Customers fit their own action camera, up to 0.16 kg, to the front of our quadcopter's top plate. I need the fixed half of its hinge.

The camera's holder has two fingers and follows the usual standard: our side has three prongs 3 mm thick with 3.2 mm gaps and 15 mm round ends, on an M5 screw. The hinge runs crosswise at y = -61.8 and must let the holder swing from level to 45 degrees up. The screw goes in from the right, tightened with one hex key and no spanner.

M3 threads wait under the plate at (±14.1, -73) and (±13, -53.3), measured from the aircraft's centre, nose negative.

At full thrust the camera weighs 12 N, with its centre 35 mm from the hinge; it may pull sideways too. Expect crashes. 100 a year; our printers take no rubbery plastics.

Sideways bending at the roots of the prongs is the weak point. The hinge axis is 11 mm above the plate and the slot floor 2.4 mm, so the holder's 7.5 mm ends swing with 1.1 mm to spare. The moment at the roots is 12 x (35 + 8.6) = 520 N mm. Three prongs of 15 x 3 mm have 67 mm³ together, so the stress is about 8 MPa.

I sinter it in PA12, lying on its side so that the layers run along the prongs and not across their roots. Slot corners have 1 mm radii, and the block flares into the 3 mm base with a 2.5 mm radius, because nylon cracks from sharp corners in a crash.

A boss on the left holds the M5 nut in a hexagon 7.8 mm across flats. That is 0.2 mm tight, so the nut stays in and needs no spanner. Behind it, 1.5 mm of prong takes the pull.

Four ears spread the load over the M3 screws, with the heads in cups 1 mm deep.

The model, in FreeCAD:

```python
"""Camera mount."""

import math

import FreeCAD as App
import Part
from FreeCAD import Vector

FOOT_H = 9
ARM_T = 5.5
MIDDLE_T = 2
TOP_T = 2
POST_H = 24
Z_ARM_TOP = FOOT_H + ARM_T
Z_DECK = Z_ARM_TOP + MIDDLE_T
Z_ROOF = Z_DECK + POST_H
Z_TOP = Z_ROOF + TOP_T
M3_HOLE = 3.2
M3_HEAD_ROOM = 6.2
NOSE_Y = -73
MOUNT_SCREW = (13, -53.3)
CAMERA_W, CAMERA_WASHER_T, CAGE_T = 21.2, 0.5, 6
CAGE_X = CAMERA_W / 2 + CAMERA_WASHER_T
NOSE_X = CAGE_X + CAGE_T / 2
NUT_GRIP = 0.2  # the screw draws the M5 nut onto its shoulder
HINGE_Y, HINGE_Z, PRONG_R, PRONG_T, PRONG_GAP, HINGE_HOLE = -61.8, 53.5, 7.5, 3, 3.2, 5.4
PRONG_X = 1.5 * PRONG_T + PRONG_GAP
MOUNT_T, MOUNT_EAR_R, MOUNT_CUP, MOUNT_BLEND, NUT_BOSS_X, HINGE_NUT_X = 3, 4, 1, 2.5, 10.4, 6.2
SLOT_FLOOR, SLOT_ROOT_R = 2.4, 1

X, Y, Z = Vector(1, 0, 0), Vector(0, 1, 0), Vector(0, 0, 1)


def rounded(corners):
    """A face through (x, y, radius) corners."""
    points = [Vector(x, y, 0) for x, y, _ in corners]
    arcs, ends = [], []
    for i, (x, y, radius) in enumerate(corners):
        p = points[i]
        if not radius:
            arcs.append(None)
            ends.append((p, p))
            continue
        u = (points[i - 1] - p).normalize()
        v = (points[(i + 1) % len(points)] - p).normalize()
        half_angle = u.getAngle(v) / 2
        reach = radius / math.tan(half_angle)
        start, end = p + u * reach, p + v * reach
        middle = p + (u + v).normalize() * (radius / math.sin(half_angle) - radius)
        arcs.append(Part.Arc(start, middle, end).toShape())
        ends.append((start, end))
    edges = []
    for i, arc in enumerate(arcs):
        if arc:
            edges.append(arc)
        edges.append(Part.LineSegment(ends[i][1], ends[(i + 1) % len(ends)][0]).toShape())
    return Part.Face(Part.Wire(edges))


def mirrored(corners):
    return [(-x, y, r) for x, y, r in reversed(corners)]


def whole(half):
    """A left half and its mirror image, as one list of corners."""
    return half + mirrored([c for c in half if c[0]])


def pair(x, y):
    return [(x, y), (-x, y)]


NOSE_SCREWS = pair(NOSE_X, NOSE_Y)
MOUNT_SCREWS = pair(*MOUNT_SCREW)


def blend_section(start, end):
    """The foot of the prong block, which flares into the base at both ends."""
    top = MOUNT_T + MOUNT_BLEND
    near = MOUNT_BLEND * (1 - math.sqrt(0.5))
    a, b = Vector(start - MOUNT_BLEND, 0, MOUNT_T), Vector(end + MOUNT_BLEND, 0, MOUNT_T)
    c, d = Vector(end, 0, top), Vector(start, 0, top)
    return Part.Face(Part.Wire([
        Part.LineSegment(a, b).toShape(),
        Part.Arc(b, Vector(end + near, 0, MOUNT_T + near), c).toShape(),
        Part.LineSegment(c, d).toShape(),
        Part.Arc(d, Vector(start - near, 0, MOUNT_T + near), a).toShape(),
    ]))


front, rear = HINGE_Y - PRONG_R, HINGE_Y + PRONG_R
high, ear_x, ear_y = HINGE_Z - Z_TOP, *MOUNT_SCREW


def plan(height):
    """The outline of the base with its screw ears, as a solid."""
    body = rounded(whole([(7, front, 2), (NOSE_X - 3, NOSE_Y - 1.5, 0), (NOSE_X + 2.5, NOSE_Y + 2.5, 0), (NUT_BOSS_X + 0.4, -64, 3),
                          (NUT_BOSS_X + 0.4, -60.5, 3), (ear_x + 2.5, ear_y - 2.5, 0), (ear_x - 1, ear_y + 3.5, 0), (7, rear + MOUNT_BLEND + 0.3, 3)]))
    ears = [Part.makeCylinder(MOUNT_EAR_R, height, Vector(x, y, 0)) for x, y in NOSE_SCREWS + MOUNT_SCREWS]
    return body.extrude(Z * height).multiFuse(ears).removeSplitter()


blend = blend_section(-PRONG_X, NUT_BOSS_X).extrude(Y * (NOSE_Y - MOUNT_EAR_R))
across = blend_section(front, rear)
across.rotate(Vector(0, 0, 0), Z, 90)
across.translate(Vector(-NOSE_X, 0, 0))
blend = blend.common(across.extrude(X * (2 * NOSE_X)))
blend = blend.common(plan(high))

a, b = Vector(-PRONG_X, front, 0), Vector(-PRONG_X, rear, 0)
c, d = Vector(-PRONG_X, rear, high), Vector(-PRONG_X, front, high)
profile = Part.Wire([
    Part.LineSegment(a, b).toShape(),
    Part.LineSegment(b, c).toShape(),
    Part.Arc(c, Vector(-PRONG_X, HINGE_Y, high + PRONG_R), d).toShape(),
    Part.LineSegment(d, a).toShape(),
])
mount = Part.Face(profile).extrude(X * (PRONG_X + NUT_BOSS_X))
mount = mount.makeFillet(1.6, [e for e in mount.Edges
                               if abs(e.CenterOfMass.x - NUT_BOSS_X) < 1e-4 and e.CenterOfMass.z > 1])
mount = mount.fuse(plan(MOUNT_T)).removeSplitter()
mount = mount.fuse(blend).removeSplitter()

for x, z in pair((PRONG_T + PRONG_GAP) / 2, SLOT_FLOOR):
    slot = Part.makeBox(PRONG_GAP, 4 * PRONG_R, 3 * PRONG_R,
                        Vector(x - PRONG_GAP / 2, HINGE_Y - 2 * PRONG_R, z))
    slot = slot.makeFillet(SLOT_ROOT_R, [e for e in slot.Edges
                                         if abs(e.CenterOfMass.z - z) < 1e-4 and e.BoundBox.YLength > PRONG_R])
    mount = mount.cut(slot)

# seat of the M5 nut
nut_r = (8 - NUT_GRIP) / 2 / math.cos(math.radians(30))
corners = [Vector(HINGE_NUT_X,
                  HINGE_Y + nut_r * math.cos(math.radians(30 + 60 * i)),
                  high + nut_r * math.sin(math.radians(30 + 60 * i))) for i in range(6)]
nut = Part.Face(Part.makePolygon(corners + corners[:1])).extrude(X * PRONG_R)
mount = mount.cut(nut)

mount = mount.cut(Part.makeCylinder(HINGE_HOLE / 2, 3 * PRONG_X, Vector(NUT_BOSS_X, HINGE_Y, high), -X))
mount = mount.cut(Part.makeCylinder(5.3, PRONG_R, Vector(NUT_BOSS_X - 0.8, HINGE_Y, high), X))

for x, y in NOSE_SCREWS + MOUNT_SCREWS:
    mount = mount.cut(Part.makeCylinder((M3_HOLE + 0.2) / 2, MOUNT_T, Vector(x, y, 0)))
    # the head room also clears the blend above the base
    mount = mount.cut(Part.makeCylinder(M3_HEAD_ROOM / 2, MOUNT_CUP + MOUNT_T, Vector(x, y, MOUNT_T - MOUNT_CUP)))

result = mount.removeSplitter()
Part.show(result)
```
